Design the glossy black outer face of a shoe washer's door, which hides the door's works and is touched, wiped and sometimes knocked. Measured from the door's centre and forward from the cabinet's face, a frame plate 316.7 × 386.7 mm with R56 corners, and with edges bowed outward to R3750 at the sides and R5000 at top and bottom, lies at 3 to 5.5 mm, has the scar of its gate in the middle of its right edge, and sends 2.9 mm screws forward by 7 mm at (±151.5, ±75) and (0, ±187); hinge knuckles reach 14 mm forward at x 153.5, heights ±120, and their 11 mm pins go in from the door's middle; the cabinet's hinge leaves, 8 mm wide, turn on these pins 10 mm forward, and stand out sideways through the panel's rim when the door is open by 95°; a pull tab 46 mm wide and 2 mm thick hangs on two 4 mm pegs of the frame, at x −91 and −63 and height 187, lies flat on the frame and leaves over the top edge at x −77. A smoked PC light guide, 151 × 97 mm and centred 92 mm up, has lit symbols that must end flush and without gaps in the outer face, a sphere of R2600 whose crown is 26 mm forward; 20,000 doors are built a year.

Flush symbols without gaps rule out pressing a guide into finished holes. The panel is moulded in black PC over the guide, whose studs stand against the cavity; the same polymer on both sides bonds.

The face is 3 mm thick and the rim 2.8 mm, with 2° of draft for the gloss. At the back the rim thins to 1.5 mm and reaches round the frame with 0.15 mm of play, so the frame's edge is hidden from the front and sides. Over 16 mm at the right it thins to 1.1 mm, to clear the scar of the frame's gate.

Six bosses, 6.5 mm wide at their ends, take the screws. Holes 8 mm deep would be enough for these, but would leave the bosses solid for 4 mm between hole and face at the sides, and for 2.8 mm at top and bottom, and show as sink marks in the gloss. So the holes go on to 0.9 mm into the back of the face, 12.9 mm deep at the sides and 11.7 mm at top and bottom, and a groove 0.8 mm wide goes as far into it round each boss; at the sides the rim stands 0.9 mm from the boss there, which leaves no room for a groove of 1 mm. Holes alone would leave a boss wall of 2.4 mm on the 3 mm face, 80% of it, where a gloss bears about 60%; on the 2.1 mm left under hole and groove, the joint is 2.8 mm thick, less than the face around it. The gloss over them is to be looked at on the first mouldings. A rib 40 mm long ends 2 mm above the frame, level with the tab's front, and keeps the tab on its pegs without squeezing it; the pegs take the pull.

Two notches, 28 mm high and 12 mm deep, clear the knuckles, and the leaves when the door is open, and extend toward the middle, so that the pins can be slid in. Their edges, and those of the tab's notch, lean 5°, because the mould's halves shut on each other there.

The model, in CadQuery:

```python
"""Door panel. The origin is the door's centre in the cabinet's face; forward is -y, and z is up."""

import math
import cadquery as cq

WALL = 2.5
DRAFT = 1.0
SHUT_DRAFT = 5  # degrees, on the edges of notches, where the mould's halves shut on each other
GATE_ROOM = 0.8  # width of the cut for the scar of the frame's gate; half of it goes into the rim
PILOT = {2.2: 1.8, 2.9: 2.3, 3.5: 2.8, 4.2: 3.3}  # hole for each size of screw for plastics
BOSS = {2.2: 5.0, 2.9: 6.5, 3.5: 8.0, 4.2: 8.6}  # boss round that hole
DOOR_W = 320
DOOR_H = 390
DOOR_R = 58
DOOR_SIDE_R, DOOR_END_R, CROWN_R, CROWN = 3750, 5000, 2600, 26  # bow of the edges; crown of the face
DOOR_GAP, PANE, RIM, REBATE = 3, 3.0, 2.8, 1.5
SINK, GROOVE = 0.9, 0.8  # how far screw holes, and grooves round their bosses, go into the back of the face; the grooves' width
FRAME_FACE = -DOOR_GAP - WALL  # front face of the door frame
TAB = 46
TAB_X = -77
TAB_T = 2
TAB_PEGS = [(TAB_X - 14, 187), (TAB_X + 14, 187)]
HINGE_X = 153.5
HINGE_Y = -10
HINGE_ZS = (-120, 120)
DOOR_SCREWS = [(x, z) for x in (-151.5, 151.5) for z in (-75, 75)] + [(0, -187), (0, 187)]
POWER_KEY_Z, KEY_Z, KEY_PITCH, CAPTION_Z, RULE_ZS = 131, 109, 25.5, 99, (90, 120)
DIGIT_XS, DIGIT_Z, DIGIT_W, DIGIT_H, STROKE = (-24, 5, 26), 64, 16, 30, 2.6
COLON, STATUS = [(-9.5, 50), (-9.5, 62)], (-43, 79)


def plane_at(y):
    """Workplane across the door at y, with its normal forward."""
    return cq.Workplane("XZ", origin=(0, y, 0))


def door_outline(inset=0.0, y=-DOOR_GAP):
    # centres of the right and top arcs lie at (-side, 0) and (0, -end)
    side, end = DOOR_SIDE_R - DOOR_W / 2, DOOR_END_R - DOOR_H / 2
    p, q, d = DOOR_SIDE_R - DOOR_R, DOOR_END_R - DOOR_R, math.hypot(side, end)
    turn = math.acos((p**2 + d**2 - q**2) / (2 * p * d)) - math.atan2(end, side)
    cx, cz = p * math.cos(turn) - side, p * math.sin(turn)  # centre of the corner's arc
    tilt = math.atan2(cx, cz + end)
    middle = (turn + math.pi / 2 - tilt) / 2

    r = DOOR_R - inset
    x1, z1 = cx + r * math.cos(turn), cz + r * math.sin(turn)
    xm, zm = cx + r * math.cos(middle), cz + r * math.sin(middle)
    x2, z2 = cx + r * math.sin(tilt), cz + r * math.cos(tilt)
    w, h = DOOR_W / 2 - inset, DOOR_H / 2 - inset
    return (
        plane_at(y)
        .moveTo(x1, -z1)
        .threePointArc((w, 0), (x1, z1))
        .threePointArc((xm, zm), (x2, z2))
        .threePointArc((0, h), (-x2, z2))
        .threePointArc((-xm, zm), (-x1, z1))
        .threePointArc((-w, 0), (-x1, -z1))
        .threePointArc((-xm, -zm), (-x2, -z2))
        .threePointArc((0, -h), (x2, -z2))
        .threePointArc((xm, -zm), (x1, -z1))
        .close()
    )


def crown(inset=0.0):
    """The ball of which the door's face is a cap."""
    return cq.Workplane("XY", origin=(0, CROWN_R - CROWN, 0)).sphere(CROWN_R - inset)


def crowned_block(inset, face_inset, edge_r):
    """The door's outline with 2 degrees of draft, up to the crown, with a round edge there."""
    front = -CROWN - 1
    narrowing = (-DOOR_GAP - front) * math.tan(math.radians(2))
    wires = [door_outline(inset).val(), door_outline(inset + narrowing, front).val()]
    return (
        cq.Workplane(obj=cq.Solid.makeLoft(wires, True))
        .intersect(crown(face_inset))
        .faces("%SPHERE")
        .edges()
        .fillet(edge_r)
    )


def screw_wells(d, mouth, draft):
    """Rounds on the screws' axes, which end a little inside the back of the face and follow its curve."""
    return (
        plane_at(mouth)
        .pushPoints(DOOR_SCREWS)
        .circle(d / 2)
        .extrude(mouth + CROWN, taper=draft)
        .intersect(crown(PANE - SINK))
    )


KEYS = [((k - 2.5) * KEY_PITCH, KEY_Z) for k in range(6)]
SEGMENTS_ACROSS = [(x, DIGIT_Z + k * DIGIT_H / 2) for x in DIGIT_XS for k in (-1, 0, 1)]
SEGMENTS_UPRIGHT = [(x + i * DIGIT_W / 2, DIGIT_Z + k * DIGIT_H / 4) for x in DIGIT_XS for i in (-1, 1) for k in (-1, 1)]
WINDOW_DEPTH = FRAME_FACE + CROWN + 1


def lamp_windows():
    """The mode keys' captions, two rules, status lamp and colon."""
    return (
        plane_at(FRAME_FACE)
        .pushPoints([(x, CAPTION_Z) for x, _ in KEYS])
        .slot2D(18, STROKE)
        .pushPoints([(0, z) for z in RULE_ZS])
        .slot2D(50, STROKE)
        .pushPoints([STATUS])
        .circle(6 / 2)
        .pushPoints([(STATUS[0], STATUS[1] - 8)])
        .slot2D(8, STROKE)
        .pushPoints(COLON)
        .circle(3.4 / 2)
        .extrude(WINDOW_DEPTH)
    )


def digit_windows():
    return (
        plane_at(FRAME_FACE)
        .pushPoints(SEGMENTS_ACROSS)
        .slot2D(DIGIT_W - 4, STROKE)
        .pushPoints(SEGMENTS_UPRIGHT)
        .slot2D(DIGIT_H / 2 - 2, STROKE, 90)
        .extrude(WINDOW_DEPTH)
    )


def key_windows():
    return (
        plane_at(FRAME_FACE)
        .pushPoints([(0, POWER_KEY_Z)])
        .circle(11 / 2)
        .pushPoints(KEYS)
        .circle(9 / 2)
        .extrude(WINDOW_DEPTH)
    )


HINGE_NOTCH = HINGE_Y - 5.1  # clears the leaf when the door is open


def hinge_notches():
    """Room in the panel's rim for the hinges with a way in for their pins."""
    return (
        plane_at(-DOOR_GAP)
        .pushPoints([(HINGE_X + 2, z - math.copysign(5.3, z)) for z in HINGE_ZS])
        .rect(16, 28)
        .extrude(-DOOR_GAP - HINGE_NOTCH, taper=SHUT_DRAFT)
    )


def tab_notch():
    """Room in the panel's rim for the tab."""
    depth = FRAME_FACE - TAB_T - 0.1
    return (
        plane_at(-DOOR_GAP)
        .center(TAB_X, DOOR_H / 2)
        .rect(TAB + 1.2, 12)
        .extrude(-DOOR_GAP - depth, taper=SHUT_DRAFT)
    )


def make_door_panel():
    gate_room = plane_at(-DOOR_GAP).center(DOOR_W / 2 - REBATE, 0).rect(GATE_ROOM, 16).extrude(WALL)
    tab_rib = (
        plane_at(-CROWN)
        .center(TAB_X, TAB_PEGS[0][1] - 5.5)
        .rect(TAB - 6, 1.6)
        .extrude(-(FRAME_FACE - TAB_T + CROWN), taper=0.5)
    )
    bosses = (
        plane_at(-CROWN)
        .pushPoints(DOOR_SCREWS)
        .circle((BOSS[2.9] + 0.7) / 2)
        .extrude(-(FRAME_FACE + CROWN), taper=DRAFT)
    )
    room = (
        crowned_block(RIM, PANE, PANE / 2)
        .union(door_outline(REBATE).extrude(WALL))
        .union(gate_room)  # room for the frame's gate scar
        .cut(tab_rib)  # rib that keeps the tab on its pegs
        .union(screw_wells(BOSS[2.9] + 0.5 + 2 * GROOVE, FRAME_FACE - 8, DRAFT))  # the bosses fill these but for a groove, against sink marks
        .cut(bosses)
    )
    return (
        crowned_block(0, 0, 3)
        .cut(room)
        # Where the display shines through.
        .cut(key_windows())
        .cut(lamp_windows())
        .cut(digit_windows())
        .cut(screw_wells(PILOT[2.9], FRAME_FACE, 0.5))  # deeper than the screws need, against sink marks
        .cut(hinge_notches())
        .cut(tab_notch())
    )


result = make_door_panel()
```
